On the left of a tracked pool cleaner, wheels and gears must be shut in against fingers and stones, the track must be kept from walking off, and the free end of the wheel's axle must be steadied. Measured along the machine (y) and up from the ground (z), with depth inward from the outer face, the drive wheel has a radius of 67 mm at (−144, 74) and the idler 38 mm at (167, 45), both with rims 3.5 mm deep; the track's band runs round them, and its inner teeth, up to 4.5 mm high, end 4.7 mm deep. Only this cover keeps the wheel from sliding off its axle; the flange of the wheel's bush, 20 mm across, ends 9.3 mm deep. The 12 mm axle ends 6.5 mm deep with an M5 thread, and four posts end at the same depth at (−50, 32), (−50, 104), (108, 30) and (108, 74); 20,000 a year, in sun, chlorine and scrapes along pool walls.

The track's band has to stay free while its teeth are held, so I give the cover the outline of the loop's inside, 1 mm smaller all round. It then lies within the band and stands in front of the teeth's ends. If the track walks outward, the teeth meet it after 2.2 mm.

The outline follows the band as fitted, stretched over the wheels. Shrunk to the track's unstretched size, it would leave a gap of 2.7 mm above the wheel and 3.7 mm behind it. Stones of 3 mm would get in there, and only the last 0.8 mm of the teeth's height would be held. With 1 mm all round, such stones stay out and 3.5 mm of the height is held.

The plate is 2.5 mm thick, which leaves 1 mm to the wheels' rims. Between the wheels a rim reaches in to a depth of 9 mm and stiffens the long flat middle.

For the axle there is a socket that takes its last 2.5 mm, with an M5 screw through the middle, so the axle is held at both ends. The socket's end, 9 mm deep, stands 0.3 mm from the flange of the wheel's bush and keeps the wheel on. Four cups reach in to the posts and sink the screws' heads below the face, where a pool wall can't catch them.

ASA, injection moulded, stands the sun. Shallow flutes and two ring grooves, 0.8 mm deep, decorate the face.

The part in CadQuery (millimetres):

```python
"""Left side cover. The machine's y and z are x and y here; z is the depth inward from the outer face."""

import math
import cadquery as cq

MID = 3.5
TRACK_BAND = 4
RIB_H = 3.5
PITCH, TRACK_TEETH, WHEEL_TEETH, IDLER_TEETH = 11.4, 85, 38, 22  # inner teeth, with their pitch in the middle of the band
TOOTH_H = 4.5  # the outer row
WHEEL_PITCH_R, IDLER_PITCH_R = (PITCH * n / math.tau for n in (WHEEL_TEETH, IDLER_TEETH))
WHEEL_R, IDLER_R = WHEEL_PITCH_R - TRACK_BAND / 2, IDLER_PITCH_R - TRACK_BAND / 2
WHEEL_Y, WHEEL_Z, IDLER_Z = -144, WHEEL_R + TRACK_BAND + RIB_H, IDLER_R + TRACK_BAND + RIB_H
SPAN = 300
for _ in range(20):  # the straight runs, from the loop's length
    SLOPE = 2 * math.atan((WHEEL_R - IDLER_R) / SPAN)
    SPAN = (PITCH * TRACK_TEETH - WHEEL_PITCH_R * (math.pi + SLOPE) - IDLER_PITCH_R * (math.pi - SLOPE)) / 2
IDLER_Y = WHEEL_Y + SPAN
STUB_D = 12
STUB_END = 195.5
STUB_SOCKET = 2.5
COVER_POSTS = [(-50, 32), (-50, 104), (108, 30), (108, 74)]  # y, z
COVER_X, COVER_POST_X, COVER_RIM, COVER_T, COVER_PLAY = 202, 195.5, 9, 2.5, 1


def turned(profile, at):
    """Revolves a profile of (radius, height) about the depth axis through a point."""
    return cq.Workplane("XZ", origin=at).polyline(profile).close().revolve(360, (0, 0, 0), (0, 1, 0))


def clear(screw):
    return screw + 0.4


def cover_rim_outline(inset):
    """The rim stands between the wheels, inside the track's teeth."""
    u0, u1 = WHEEL_Y + 50 + inset, IDLER_Y - 34 - inset
    return (
        track_outline(-TOOTH_H - 3.5 - inset)
        .push([(WHEEL_Y, WHEEL_Z)])
        .circle(WHEEL_R + 2.5 + inset, mode="s")
        .reset()
        .push([(IDLER_Y, IDLER_Z)])
        .circle(IDLER_R + 2.5 + inset, mode="s")
        .reset()
        .push([((u0 + u1) / 2, 100)])
        .rect(u1 - u0, 200, mode="i")
        .reset()
        .clean()
    )


def track_outline(out):
    """The loop round wheel and idler, out from the band's inside; u is y, v is z."""
    top = 90 - math.degrees(SLOPE)

    def on(y, z, r, angle):
        a = math.radians(angle)
        return y + (r + out) * math.cos(a), z + (r + out) * math.sin(a)

    wheel, idler = (WHEEL_Y, WHEEL_Z, WHEEL_R), (IDLER_Y, IDLER_Z, IDLER_R)
    return (
        cq.Sketch()
        .segment(on(*wheel, -90), on(*idler, -90))
        .arc(on(*idler, -90), on(*idler, 0), on(*idler, top))
        .segment(on(*idler, top), on(*wheel, top))
        .arc(on(*wheel, top), on(*wheel, 180), on(*wheel, -90))
        .assemble()
    )


seat = COVER_X - COVER_POST_X
stub, r = COVER_X - STUB_END, STUB_D / 2 + 0.05

# inside the band as it is fitted, stretched over the wheels
cover = cq.Workplane("XY", origin=(0, 0, COVER_T)).placeSketch(track_outline(-COVER_PLAY)).extrude(-COVER_T, taper=2)

rim = (
    cq.Workplane("XY", origin=(0, 0, COVER_T))
    .placeSketch(cover_rim_outline(0))
    .extrude(COVER_RIM - COVER_T, taper=2)
)
rim_inside = (
    cq.Workplane("XY", origin=(0, 0, COVER_RIM))
    .placeSketch(cover_rim_outline(2.2))
    .extrude(COVER_T - COVER_RIM, taper=2)
)
cover = cover.union(rim).cut(rim_inside)

for y, z, radius in ((WHEEL_Y, WHEEL_Z, WHEEL_R - 16), (IDLER_Y, IDLER_Z, IDLER_R - 14)):
    cover = cover.cut(turned([(radius - 2.5, 0), (radius, 0), (radius - 0.6, 0.8), (radius - 1.9, 0.8)], (y, z, 0)))  # rings over the wheels

cover = cover.union(
    turned(
        [(0, 1), (r + 3, 1), (r + 2.6, stub + STUB_SOCKET), (r + 0.4, stub + STUB_SOCKET), (r, stub + STUB_SOCKET - 0.4), (r, stub), (0, stub)],
        (WHEEL_Y, WHEEL_Z, 0),
    )
)
hub = cq.Workplane("XY", origin=(WHEEL_Y, WHEEL_Z, 0))
cover = cover.cut(hub.circle(11.2 / 2).extrude(stub - COVER_T, taper=5))
cover = cover.cut(hub.circle(5.4 / 2).extrude(stub))

for k in range(5):
    flute = [(-22 + 24 * k + u, v + (2 - k) * (4.2 if v > 60 else 0)) for u, v in ((0, 34), (8, 34), (18, 88), (10, 88))]
    cover = cover.cut(cq.Workplane("XY").polyline(flute).close().extrude(0.8, taper=20))  # flutes

posts = cq.Workplane("XY").pushPoints(COVER_POSTS)
cover = (
    cover.union(cq.Workplane("XY", origin=(0, 0, 1)).pushPoints(COVER_POSTS).circle(13.5 / 2).extrude(seat - 1, taper=5))
    .cut(posts.circle(8.6 / 2).extrude(seat - 2.5, taper=5))
    .cut(posts.circle(clear(MID) / 2).extrude(10))
)

result = cover
```
